Under the front beam of a spraying drone, one support must carry two diaphragm pumps of 0.39 kg each, a 90 g flow meter and an 85 g camera, and stay stiff while the pumps run at 3,000 rpm. From the beam's underside at mid-width, M4 rivet nuts with heads 0.5 mm proud are at ±72 mm; the pumps stand on 3 mm pads on a plane 32 mm behind, facing forward, with M4 patterns of 60 x 60 mm centred 86 mm to each side and 76 mm down; the meter hangs on that plane's rear with screws 28 mm apart, 41 mm down; and the camera looks forward from 35 mm ahead and 35 mm down, its screws 70 mm apart. A 19 mm crossbar 14 mm ahead and 180 mm down has M4 holes at ±72 mm under saddles whose tops are 168 mm down; spray reaches everything, and 2,000 are needed a year.

All the faces are flat and parallel or square to each other, so one laser-cut and bent sheet can carry everything. I use 5052-H32, 2.66 mm thick, which takes the 3 mm inside bends, with powder coat against the spray.

The top bolts under the beam. From it the pump face bends down at the back and the camera tab at the front. The pump face is 250 mm wide where the pumps sit and 170 mm above them.

Hung from the beam alone, that face would be a plate 115 mm deep, free at its lower edge and shaken at 50 Hz. Two stays, 20 mm wide, therefore run down and forward from that edge to the crossbar. The first resonance is then an estimated 105 Hz, still to be measured.

A 44 mm window behind each pump saves about 22 g in all.

CAD program (CadQuery, mm):

```python
"""Pump bracket. x to the right, y forward, z up from the ground under the drone's middle; the middle of the front beam's underside is at (0, 205, 420.95)."""

import math
import cadquery as cq

CORNER_X, CORNER_Y = 175, 205  # where the beams' centre lines cross
FRAME_Z = 440  # height of beams and arms
BEAM_H = 38.1
BEAM_BOTTOM = FRAME_Z - BEAM_H / 2
RIVET_HEAD = 0.5
CROSS_NUT_X = 72
LEG_D = 25.4
SKID_X, SKID_Y, KNEE_Z = 227, 250, 345
BAR_D = 19.05
BAR_Z = 250
BAR_KNEE = 58
SADDLE_SEAT = BAR_D / 2 + 2.5
RADAR_SCREWS, TERRAIN_X = 40, -92
STAY_X = -TERRAIN_X - RADAR_SCREWS / 2
BRACKET_T, BRACKET_R, BRACKET_BACK, BRACKET_FRONT = 2.66, 3, 170, 240
BRACKET_NECK, BRACKET_W, BRACKET_SHOULDER, BRACKET_BOTTOM, BRACKET_TAB = 170, 250, 384, 306, 366
STAY_W, STAY_SLOPE, STAY_FOOT = 20, 35, 15  # two stays tie its lower edge to the front crossbar
PUMP_X = 86
PUMP_Z = 345
PUMP_SCREWS = (60, 60)
METER_Z, METER_SCREWS, CAMERA_Z, CAMERA_SCREWS = 380, 28, 386, 70
SIDES = (1, -1)


def tan(degrees):
    return math.tan(math.radians(degrees))


def grid(size, x=0, y=0):
    return [(x + i * size[0] / 2, y + j * size[1] / 2) for i, j in ((1, -1), (1, 1), (-1, 1), (-1, -1))]


def both_sides(half):
    """An anticlockwise outline from its right half."""
    return [*half, *[(-x, y) for x, y in reversed(half)]]


def folded(profile, width):
    """A folded sheet, centred across x, with corners (y, z) or (y, z, radius)."""
    sheet = cq.Workplane("YZ", origin=(-width / 2, 0, 0)).polyline([p[:2] for p in profile]).close().extrude(width)
    for y, z, radius in [p for p in profile if len(p) == 3]:
        sheet = sheet.edges(cq.selectors.NearestToPointSelector((0, y, z))).fillet(radius)
    return sheet


CLEAR_M4 = 4.5
LEG_KNEE = cq.Vector(CORNER_X, CORNER_Y, KNEE_Z)
LEG_FOOT = cq.Vector(SKID_X, SKID_Y, LEG_D / 2)

# where the front crossbar bends, between the landing legs
down, inward = (LEG_FOOT - LEG_KNEE).normalized(), cq.Vector(-1, 0, 0)
across = (inward - down * inward.dot(down)).normalized()
BAR_BEND = LEG_KNEE + down * ((BAR_Z - KNEE_Z) / down.z) + across * BAR_KNEE

BRACKET_TOP = BEAM_BOTTOM - RIVET_HEAD
BRACKET_FEET = [(side * CROSS_NUT_X, CORNER_Y) for side in SIDES]
PUMP_HOLES = [spot for side in SIDES for spot in grid(PUMP_SCREWS, side * PUMP_X, PUMP_Z)]
METER_HOLES = [(side * METER_SCREWS / 2, METER_Z) for side in SIDES]
CAMERA_HOLES = [(side * CAMERA_SCREWS / 2, CAMERA_Z) for side in SIDES]
BRACKET_FACE = [(BRACKET_W / 2, BRACKET_BOTTOM), (BRACKET_W / 2, BRACKET_SHOULDER), (BRACKET_NECK / 2, BRACKET_SHOULDER)]  # x, z
BRACKET_PLAN = [(BRACKET_NECK / 2, CORNER_Y + 11), (CAMERA_SCREWS / 2 + 10, BRACKET_FRONT - 12)]  # x, y
BRACKET_WINDOW = 44
STAY_END = BAR_BEND + cq.Vector(0, 0, SADDLE_SEAT)
STAY_KNEE = STAY_END.z + (STAY_END.y - STAY_FOOT - BRACKET_BACK) * tan(STAY_SLOPE)

t, r, back, front, top = BRACKET_T, BRACKET_R, BRACKET_BACK, BRACKET_FRONT, BRACKET_TOP
wide, tab = BRACKET_W / 2 + 1, BRACKET_PLAN[1][0]

face = (
    cq.Workplane("XZ")
    .polyline(both_sides([*BRACKET_FACE, (BRACKET_NECK / 2, top + 1)]))
    .close()
    .extrude(-(front + 1))
    .edges("|Y and (not >Z)")
    .fillet(6)
)
plan = (
    cq.Workplane("XY")
    .polyline(both_sides([(wide, back - 1), (wide, back + 10), (BRACKET_NECK / 2, back + 10), *BRACKET_PLAN, (tab, front + 1)]))
    .close()
    .extrude(top + 1)
    .edges("|Z")
    .filter(lambda e: CORNER_Y < e.Center().y < front)
    .fillet(5)
)
bracket = folded(
    [(back, BRACKET_BOTTOM), (back + t, BRACKET_BOTTOM), (back + t, top - t, r), (front - t, top - t, r), (front - t, BRACKET_TAB), (front, BRACKET_TAB),
     (front, top, r + t), (back, top, r + t)],
    2 * wide,
).intersect(face).intersect(plan)

heel, toe, foot = STAY_END.y - STAY_FOOT, STAY_END.y + STAY_W / 2, STAY_END.z
stay = folded(
    [(back, BRACKET_BOTTOM), (back, STAY_KNEE, r + t), (heel, foot, r + t), (toe, foot), (toe, foot + t), (heel + t * tan(STAY_SLOPE / 2), foot + t, r),
     (back + t, STAY_KNEE + t * tan(45 - STAY_SLOPE / 2), r), (back + t, BRACKET_BOTTOM)],
    STAY_W,
)
for side in SIDES:
    bracket = bracket.union(stay.translate((side * STAY_X, 0, 0)))

result = (
    bracket
    .copyWorkplane(cq.Workplane("XY", origin=(0, 0, foot + t)))
    .pushPoints([(side * STAY_X, STAY_END.y) for side in SIDES])
    .hole(CLEAR_M4 + 0.5, t)
    .copyWorkplane(cq.Workplane("XY", origin=(0, 0, top)))
    .pushPoints(BRACKET_FEET)
    .hole(CLEAR_M4, t)
    .copyWorkplane(cq.Workplane("XZ", origin=(0, back, 0)))
    .pushPoints(PUMP_HOLES + METER_HOLES)
    .hole(CLEAR_M4, t)
    .copyWorkplane(cq.Workplane("XZ", origin=(0, back, 0)))
    .pushPoints([(side * PUMP_X, PUMP_Z) for side in SIDES])
    .hole(BRACKET_WINDOW, t)
    .copyWorkplane(cq.Workplane("XZ", origin=(0, front - t, 0)))
    .pushPoints(CAMERA_HOLES)
    .hole(CLEAR_M4, t)
)
```
